This right front corner post (seen from the front) of a 2000 high, indoor 10 kV switchgear cell joins rails, hangs doors and carries two operating handles, each taking 250 N on a knob 225 from its pivot. Datum: outer front corner at the floor; x inward, y back, z up, in mm. Rails 100 high meet it at z 50, 1000 and 1950, with 4.9 holes 35 above and below those levels, at x 19, 54, 89 and y 19, 89, 159. The next cell lies flat against the side; M10 coach bolts at y 35, z 150, 900, 1100, 1850. Doors 20 deep start at x 138; hinge holes at x 123, 17 either side of z 170, 505, 660, 890, 1100, 1800. Handle drives centre on x 60, z 1570 and 1150, a trip lever on z 1370, a 66 x 150 lamp opening on z 345, a 68 x 33 indicator on z 860, an M12 earth terminal on x 57, z 56. The terminal's 40 x 5 bar comes out through the face below it, at z 28. Inside, M4 screws hold position switches at x 73.6, z 1694 and 1714, and at x 46.4, z 1254 and 1274; a terminal box is riveted on at x 60, z 588, and gussets at the back at x 17, z 130, 920, 1080 and 1870. Hands and wires must pass sideways. 400 a year.

One folded strip can be corner, door frame and handle panel at once, so I cut 2 mm galvanised sheet by laser and fold it. Every hole comes with the blank, and the zinc needs no paint.

- The front face is 135 wide, which leaves 3 mm to the doors. It then steps back 20 and ends in a 15 mm lip on which they shut flush.
- The side is 200 deep, enough for three columns of rail rivets. Its return is 32 wide near the rails, where gussets are riveted, and 23 between them.
- Lip and return are notched at each rail so that the rails pass.
- The rivet holes used in the side are countersunk, since the next cell lies against it. The coupling holes are 11 square, to hold coach bolts.
- Each handle has a 24 x 84 slot for its link and four M8 holes on 76 x 60. Those bolts can reach a stiff frame inside, so the sheet need not carry the handle's moment alone.
- Three side windows, 140 high, let hands and wires through.

The model, in build123d:

```python
"""Right front post, seen from the front."""

from math import atan2, copysign, cos, degrees, radians, sin
from build123d import *

def polar(radius, angle, centre=(0, 0)):
    return centre[0] + radius * cos(radians(angle)), centre[1] + radius * sin(radians(angle))


def heading(a, b):
    return degrees(atan2(b[1] - a[1], b[0] - a[0]))


def grid(us, vs):
    return [(u, v) for u in us for v in vs]


def both(*values):
    return [side * v for v in values for side in SIDES]


WIDTH, DEPTH, HEIGHT = 800, 1100, 2000
HALF = WIDTH / 2
SIDES = (-1, 1)
T = 2  # body sheet, and its inner bend radius
RIVET_HOLE = 4.9
RIVET_SINK = 7.6  # the side faces have flush rivets, since the next cell is bolted against them
CLEAR = {4: 4.5, 5: 5.5, 6: 6.6, 8: 9, 10: 11, 12: 13}
FRONT_POST_W, FRONT_POST_D, FRONT_RETURN, GUSSET_TAB = 135, 200, 23, 32
REBATE_D, REBATE_LIP = 20, 15  # the doors shut on this lip
RAIL_H = 100
RAIL_Z = (50, 1000, 1950)  # middles
RAIL_ROW = 35  # rivet rows above and below a rail's middle
CROSS_RIVETS_X = (381, 346, 311)
FRONT_RIVETS_Y = (1081, 1011, 941)
FLANGE_HOLES_X = 383
COUPLING_HOLE, COUPLING_EDGE, COUPLING_Z = 11, 35, (150, 900, 1100, 1850)  # square, for M10 coach bolts to the next cell
PANEL_HOLES_Z = (225, 825, 1175, 1775)
SIDE_WINDOWS = ((1018, 1580, 110), (1018, 1180, 110), (1028, 671, 90))  # y, z, wide
SIDE_WINDOW_H = 140
GUSSET, GUSSET_RIVET = 40, 30
DUCT_FLOOR = 600
TRANSOM = 24
EARTH_BAR_T = 5
EARTH_BAR_X = -343
EARTH_BAR_Z = 23
EARTH_TERMINAL_W = 40
EARTH_TERMINAL_Z = 56
EARTH_SLOT_Z, EARTH_SLOT = EARTH_BAR_Z + EARTH_BAR_T + 2.5, (EARTH_TERMINAL_W + 2, 12)
SWITCH_SCREWS = (14, 34)
DRIVE_X, DRIVE_Z = 340, (1570, 1150)  # main blades, earthing blades
LAYER = 6.3
LOCK_R = 42
DRIVE_BOLTS = [(x, z) for x in (-38, 38) for z in (-30, 30)]
DRIVE_SLOT, DRIVE_SLOT_W = (-38, 46), 24
DRIVE_SWITCH_X = 2 * LAYER + 1
FAR_PIVOT, LINK_ARM = (-105, -46), polar(70, 107)
ROCKERS = {  # pivot, the link's arm, the rod's arm, z of the position switch that the tail presses
    "bus": ((-79, 70), polar(70, 270), polar(59, 177), 110),
    "bus earth": ((-45, -46), LINK_ARM, polar(65, 200), -90),
    "line": (FAR_PIVOT, LINK_ARM, polar(60, 152), -90),
    "line earth": (FAR_PIVOT, LINK_ARM, polar(64, 247), -90),
}
BLOCKER_Z = 1370
BLOCKER_SCREWS = grid([-2], (-38, 100))
BLOCKER_CABLE = -18
DOOR_GAP = 3
DOOR_HALF = HALF - FRONT_POST_W - DOOR_GAP
HINGES_Z = {"Cable door": (170, 505), "Terminal door": (660, 890), "Relay door": (1100, 1800)}
HINGE_X = -DOOR_HALF - DOOR_GAP / 2
HINGE_RIVET_X = 13.5
HINGE_RIVET_Z = 17
HATCH_Z = 345
HATCH_SCREWS = both(42)
HATCH_OPENING = (66, 150)
TAPPING_HOLE = 3.5
INDICATORS_Z = 860
INDICATOR_CUTOUT = (68, 33)
INDICATOR_SCREWS = both(41)
CUT = Mode.SUBTRACT


def at_x(x):
    """Sketch plane for (y, z)."""
    return Plane.YZ.offset(x)


def at_y(y):
    """Sketch plane for (x, z)."""
    return Plane.XZ.offset(-y)


def at_z(z):
    """Sketch plane for (x, y)."""
    return Plane.XY.offset(z)


def onward(plane):
    """Features run from their plane along the positive axis."""
    return Vector(*map(abs, plane.z_dir))


def outline(plane, corners):
    """A closed outline through corners (u, v), or (u, v, radius) where they are rounded; a negative radius is a chamfer."""
    with BuildSketch(plane) as sketch:
        Polygon(*[c[:2] for c in corners], align=None)
        for corner in corners:
            if len(corner) == 3:
                (fillet if corner[2] > 0 else chamfer)(sketch.vertices().sort_by_distance((*corner[:2], 0))[0], abs(corner[2]))
    return sketch.sketch


def folded(path, t=T, radius=None):
    """Corners of the section of a folded strip, whose metal lies to the left of the path."""
    radius = radius or t
    ways = [heading(a, b) for a, b in zip(path, path[1:])]
    face, back = [path[0]], [polar(t, ways[0] + 90, path[0])]
    for corner, before, after in zip(path[1:], ways, ways[1:]):
        turn = (after - before + 180) % 360 - 180
        face.append((*corner, radius + t * (turn > 0)))
        back.append((*polar(t / cos(radians(turn / 2)), before + turn / 2 + 90, corner), radius + t * (turn < 0)))
    return [*face, path[-1], polar(t, ways[-1] + 90, path[-1]), *reversed(back)]


def prism(plane, corners, length, mode=Mode.ADD):
    extrude(outline(plane, corners), length, dir=onward(plane), mode=mode)


def turned(profile, mode=Mode.ADD):
    """A profile in (radius, z) turned about the z axis."""
    revolve(outline(Plane.XZ, profile), Axis.Z, mode=mode)


def rounds(plane, spots, d, length, mode=Mode.ADD):
    with BuildSketch(plane) as sketch:
        with Locations(*spots):
            Circle(d / 2)
    extrude(sketch.sketch, length, dir=onward(plane), mode=mode)


def holes(plane, spots, d, depth=T):
    rounds(plane, spots, d, depth, CUT)


def sink(profile, points, out):
    """Cuts a turned profile, whose mouth lies at z = 0, into a face at each point."""
    with BuildPart(mode=Mode.PRIVATE) as room:
        turned(profile)
    add([Plane(point, z_dir=out) * room.part for point in points], mode=CUT)


def pads(plane, spots, wide, high, length, corner=0, mode=Mode.ADD):
    with BuildSketch(plane) as sketch:
        with Locations(*spots):
            RectangleRounded(wide, high, corner) if corner else Rectangle(wide, high)
    extrude(sketch.sketch, length, dir=onward(plane), mode=mode)


def windows(plane, spots, wide, high, depth=T, corner=0):
    pads(plane, spots, wide, high, depth, corner, CUT)


def block(xs, ys, zs, mode=Mode.ADD):
    pads(at_z(min(zs)), [(sum(xs) / 2, sum(ys) / 2)], abs(xs[1] - xs[0]), abs(ys[1] - ys[0]), abs(zs[1] - zs[0]), mode=mode)


def zigzag(columns, z, first=1):
    """Every other hole of a joint is riveted; first: 1 if it begins in the upper row."""
    return [(u, z + first * RAIL_ROW * (-1) ** k) for k, u in enumerate(columns)]


FRONT_SINKS = [(0, y - DEPTH, z) for middle in RAIL_Z for y, z in zigzag(FRONT_RIVETS_Y, middle)]


def countersinks(points):
    sink([(0, 0), (RIVET_SINK / 2, 0), (0, -RIVET_SINK / 2)], points, (-1, 0, 0))


def front_post(side, kind):
    """Drawn as the right hand, seen from the front. Origin: the outer front corner, on the floor; y points to the front here, so that the post lies at negative y."""
    wide, deep = FRONT_POST_W, FRONT_POST_D
    rows = [z + d for z in RAIL_Z for d in both(RAIL_ROW)]
    with BuildPart() as post:
        prism(at_z(0), folded([(wide + REBATE_LIP, -REBATE_D), (wide, -REBATE_D), (wide, 0), (0, 0), (0, -deep), (GUSSET_TAB, -deep)]), HEIGHT)
        for z in RAIL_Z:  # the rails pass here
            span = (z - RAIL_H / 2 - T, z + RAIL_H / 2 + T)
            block((wide - 5, wide + REBATE_LIP), (0, -2 * REBATE_D), span, CUT)
            block((0, GUSSET_TAB), (-deep, 5 - deep), span, CUT)
        for low, high in zip(RAIL_Z, RAIL_Z[1:]):  # the return is wide at the gussets only
            low, high, step = low + RAIL_H / 2 + GUSSET, high - RAIL_H / 2 - GUSSET, GUSSET_TAB - FRONT_RETURN
            prism(at_y(-deep), [(GUSSET_TAB, low), (GUSSET_TAB, high), (FRONT_RETURN, high - step), (FRONT_RETURN, low + step)], T, CUT)
        holes(at_x(0), grid([y - DEPTH for y in FRONT_RIVETS_Y], rows) + grid([12 - deep], PANEL_HOLES_Z), RIVET_HOLE)
        countersinks(FRONT_SINKS)
        windows(at_x(0), grid([-COUPLING_EDGE], COUPLING_Z), COUPLING_HOLE, COUPLING_HOLE)
        for y, z, w in SIDE_WINDOWS:
            windows(at_x(0), [(y - DEPTH, z)], w, SIDE_WINDOW_H)
        gussets = [z + d for z in RAIL_Z for d in both(RAIL_H / 2 + GUSSET_RIVET)][1:-1]
        holes(at_y(-deep), grid([HALF - FLANGE_HOLES_X], gussets), RIVET_HOLE)
        middle = HALF - DRIVE_X
        holes(at_y(-T), grid([HALF - x for x in CROSS_RIVETS_X], rows) + [(middle, DUCT_FLOOR - TRANSOM / 2)], RIVET_HOLE)
        for z, up, name in zip(DRIVE_Z, (1, -1), (kind, f"{kind} earth")):
            switch_z = ROCKERS[name][3]
            windows(at_y(-T), [(middle, z + up * sum(DRIVE_SLOT) / 2)], DRIVE_SLOT_W, DRIVE_SLOT[1] - DRIVE_SLOT[0], corner=2)
            holes(at_y(-T), [(middle + u, z + up * (v - LOCK_R / 2)) for u, v in DRIVE_BOLTS], CLEAR[8])
            holes(at_y(-T), [(middle - side * up * DRIVE_SWITCH_X, z + up * (switch_z + copysign(u, switch_z))) for u in SWITCH_SCREWS], CLEAR[4])
        holes(at_y(-T), [(middle - side * u, BLOCKER_Z + v) for u, v in BLOCKER_SCREWS], CLEAR[5])
        holes(at_y(-T), [(middle, BLOCKER_Z + BLOCKER_CABLE)], CLEAR[6])
    return post.part


with BuildPart() as post:
    add(front_post(-1, "bus"))
    holes(at_y(-T), [(HALF + EARTH_BAR_X, EARTH_TERMINAL_Z)], CLEAR[12])
    windows(at_y(-T), [(HALF + EARTH_BAR_X, EARTH_SLOT_Z)], *EARTH_SLOT, corner=1)
    holes(at_y(-T), [(HALF + HINGE_X - HINGE_RIVET_X, z + d) for zs in HINGES_Z.values() for z in zs for d in both(HINGE_RIVET_Z)], RIVET_HOLE)
    for z, opening, screws in ((HATCH_Z, HATCH_OPENING, HATCH_SCREWS), (INDICATORS_Z, INDICATOR_CUTOUT, INDICATOR_SCREWS)):
        windows(at_y(-T), [(HALF - DRIVE_X, z)], *opening, corner=1)
        holes(at_y(-T), [(HALF - DRIVE_X + u, z) for u in screws], TAPPING_HOLE)

result = post.part
```
